- Softens the end of travel of a robot arm's sliding boom. One buffer at each end, so two a year.
- It sits on the face of a metal stop fixed to the boom. That face is 31.75 mm wide and rises 26 mm from the boom's surface.
- It strikes the end of the square guide tube that the boom slides through. The tube's wall covers a band from 9.5 to 19 mm above the boom's surface.
- Moving mass about 10 kg, speed 190 mm/s. Drive and weight together push with up to 370 N.
- The buffer must not rub on the boom or bulge beyond the stop at rest.
- Grease from the guide may reach it.

The blow itself is small, ½ × 10 × 0.19² = 0.18 J. The steady push of 370 N matters more. A plain rubber block handles both, and NBR stands the grease.

The guide's wall meets the buffer on a band of 9.5 × 29.75 mm, about 283 mm². With 12 mm of rubber at a modulus near 5 MPa, the stiffness is 5 × 283 / 12 = 118 N/mm. Blow and push together then squeeze it by just under 7 mm, so metal does not meet metal. This is a linear estimate, to be tested.

The block is 29.75 mm wide and 22 mm high, 1 mm inside the stop's sides and top. It starts 3 mm above the boom, so it does not rub. It is cut from 12 mm sheet with 2 mm corner radii and glued to the stop.

CAD program (build123d, mm):

```python
"""Boom buffer. x = 0 lies on the boom's surface, and the stop rises toward -x."""

from build123d import *

def both(size):
    return -size, size


STOP_H = 26
STOP_W = 31.75
BUFFER_T = 12


def shape(plane, points, radius=0):
    """A polygon on a plane, its corners rounded."""
    area = sum(a[0] * b[1] - a[1] * b[0] for a, b in zip(points, points[1:] + points[:1]))
    with BuildSketch(plane) as sketch:
        Polygon(*(points if area > 0 else points[::-1]), align=None)
        if radius:
            fillet(sketch.vertices(), radius)
    return sketch.sketch


def oblong(plane, a, b, radius=0):
    return shape(plane, [(a[0], b[0]), (a[1], b[0]), (a[1], b[1]), (a[0], b[1])], radius)


with BuildPart() as buffer:
    extrude(oblong(Plane.XY, (1 - STOP_H, -3), both(STOP_W / 2 - 1), 2), BUFFER_T)

result = buffer.part
```
